The rear wall of a robot's battery box hangs under the pelvis plate and carries about 4 kg through the jolts of walking. Five a year.

Seen from behind; x from the middle, depths below the pelvis:
- Pelvis: M4 screws come down at x = -60, 0 and 60, in line.
- Two batteries: M4 threads at x = ±55, depths 72.5 and 242.5.
- Contactor: M4 threads at x = ±14, depth 262.5.
- Safety relay, inside: M4 lugs at x = -16, depths 70.5 and 182.5; live 12 V terminals along its top, depth 77, and its underside, depth 176.
- Terminal cover, inside: M3 thread at x = -11, depth 204.5.
- Panel items with 12 mm threads: main switch and charge socket at x = ±66, depth 266.5; reset button at x = 13, depth 70.5.
- Sheet shells, 0.8 mm, wrap sides and bottom: 164 mm wide outside, 282.5 mm deep, 4 mm inside bend; M3 screws on each side at depths 98.5, 178.5 and 258.5, 3.5 mm in from the wall's outer face.

No finger or tool may reach live terminals from behind.

This wall is a carrier, a switch panel and a guard at once. I mill it from 7 mm 7075 plate: thick enough for M4 threads in its top edge and M3 in its sides, where the shells are screwed on.

It measures 162.4 × 281.7 mm, the shells' size less their 0.8 mm sheet, with 4 mm corners to suit their bend.

Most of the plate needs no thickness. Pockets from the inside leave a closed 1.2 mm skin over batteries, contactors and relay, so nothing gets straight through to the terminals and the outside stays flat. Full-thickness bands remain where screws and panel items sit. The two pockets above the batteries keep the same closed skin. Open windows there would save 21 g, and a tool pushed in and down would still meet the terminal cover over the contactors, but that doesn't cover the relay. Its upper terminals lie only 16.5 mm below the pockets' lower edge, and through a window finger and tool would reach them.

Screws for batteries and contactor are countersunk from outside. The relay's lugs have tapped holes, because its screws go in from inside. The panel items get 12.2 mm holes.

The model, in CadQuery:

```python
"""Rear frame."""

import cadquery as cq

PITCH = {2.5: 0.45, 3: 0.5, 4: 0.7, 5: 0.8, 6: 1, 8: 1.25}
CLEAR = {2.5: 2.9, 3: 3.4, 4: 4.5, 5: 5.5, 6: 6.6}
SUNK_HEAD = {3: (6.72, 2), 4: (8.96, 2.5)}  # ISO 10642: head, key
SHOULDER = 3
HUB_NOSE = 2.5
BEARING_WIDE = 13  # RB5013
HIP_REACH = 24  # from the cup's mounting face to the circular spline
HIP_OUT = SHOULDER + BEARING_WIDE + HUB_NOSE
YOKE_TOP = -116
YOKE_BASE = 14
YAW_HUB = 9
YAW_FACE = YOKE_TOP - YOKE_BASE - YAW_HUB
YAW_DRIVE_Z = YAW_FACE - HIP_OUT
SKIN = 0.8
PELVIS_UNDER = YAW_DRIVE_Z - HIP_REACH
BODY_BEND = 4
BOX_HALF = 82
BOX_END = -464
FRAME = 7
FRAME_SKIN = 1.2
WINDOW_HALF = 27
BATTERY_X = 55
BATTERY_Z = (-458, -240)
STUD_X = 11
STUD_Z = -392
STUD_ROOM = 12
RELAY_X, RELAY_Z, RELAY_LUGS = -16, -308, 112  # on the rear frame
RESET_AT = 13, -252


def oblong(x0, x1, z0, z1, r, skin=FRAME_SKIN):
    """A pocket's room, with rounded corners, from the skin to the inner face."""
    return (
        cq.Workplane("XZ", origin=((x0 + x1) / 2, skin, (z0 + z1) / 2))
        .rect(abs(x1 - x0), abs(z1 - z0))
        .extrude(skin - FRAME)
        .edges("|Y")
        .fillet(r)
    )


def tap(places, m, depth):
    """Blind threads at these places, with their core holes; the sign of depth is the way along the normal."""
    way = 1 if depth > 0 else -1
    thread = places.circle(m / 2).extrude(depth)
    core = places.circle(round(m - PITCH[m], 2) / 2).extrude(depth + way * 3 * PITCH[m])
    return thread.union(core)


FRAME_HALF = BOX_HALF - SKIN
FRAME_END = BOX_END + SKIN
SHELL_Z = (-280, -360, -440)
LAMP_AT = [(k * 66, BOX_END + 16) for k in (1, -1)]  # the rear frame has the main switch and the charge socket there
BATTERY_HOLES = [(way * BATTERY_X, z) for way in (1, -1) for z in (BATTERY_Z[0] + 34, BATTERY_Z[1] - 14)]
PUMP_HOLES = [(x, BOX_END + 20) for x in (-14, 14)]
RELAY_HOLES = [(RELAY_X, RELAY_Z + way * RELAY_LUGS / 2) for way in (1, -1)]


def box_frame():
    """What the front and the back of the battery box share; the outer face is y = 0."""
    frame = (
        cq.Workplane("XZ", origin=(0, 0, (FRAME_END + PELVIS_UNDER) / 2))
        .rect(2 * FRAME_HALF, PELVIS_UNDER - FRAME_END)
        .extrude(-FRAME)
        .edges("|Y")
        .edges("<Z")
        .fillet(BODY_BEND)
    )
    for way in (1, -1):
        frame = (
            frame.cut(oblong(way * 5, way * 74, -242, PELVIS_UNDER - 14, 8))
            .cut(oblong(way * 30, way * 73, -417, -261, 8))
            .cut(oblong(way * 22, way * 56, FRAME_END + 5, -433, 8))
        )
    frame = (
        frame.copyWorkplane(cq.Workplane("XZ"))
        .pushPoints(BATTERY_HOLES + PUMP_HOLES)
        .cskHole(CLEAR[4], SUNK_HEAD[4][0], 90)
        .pushPoints(LAMP_AT)
        .hole(12.2)
    )
    head = cq.Workplane("XY", origin=(0, FRAME / 2, PELVIS_UNDER)).pushPoints([(x, 0) for x in (-60, 0, 60)])
    frame = frame.cut(tap(head, 4, -11))
    for way in (1, -1):
        side = cq.Workplane("YZ", origin=(way * FRAME_HALF, FRAME / 2, 0)).pushPoints([(0, z) for z in SHELL_Z])
        frame = frame.cut(tap(side, 3, -way * 6))
    return frame


def make_rear_frame():
    """Closed all over: the safety relay's upper terminals lie just below the upper pockets.

    z = 0 lies 181.5 above the pelvis's underside, where the wall's top edge is and the depths begin.
    """
    frame = box_frame()
    lug = RELAY_Z - RELAY_LUGS / 2
    for z0, z1 in ((-435, STUD_Z), (STUD_Z + STUD_ROOM, lug - 5), (lug + 5, RESET_AT[1] - 11)):
        frame = frame.cut(oblong(-WINDOW_HALF, WINDOW_HALF, z0, z1, min(8, (z1 - z0) / 2 - 1)))
    return (
        frame.copyWorkplane(cq.Workplane("XZ"))
        .pushPoints([RESET_AT])
        .hole(12.2)
        .pushPoints([(-STUD_X, STUD_Z + STUD_ROOM / 2)])
        .hole(CLEAR[3])
        .pushPoints(RELAY_HOLES)
        .hole(4)
    )


result = make_rear_frame()
```
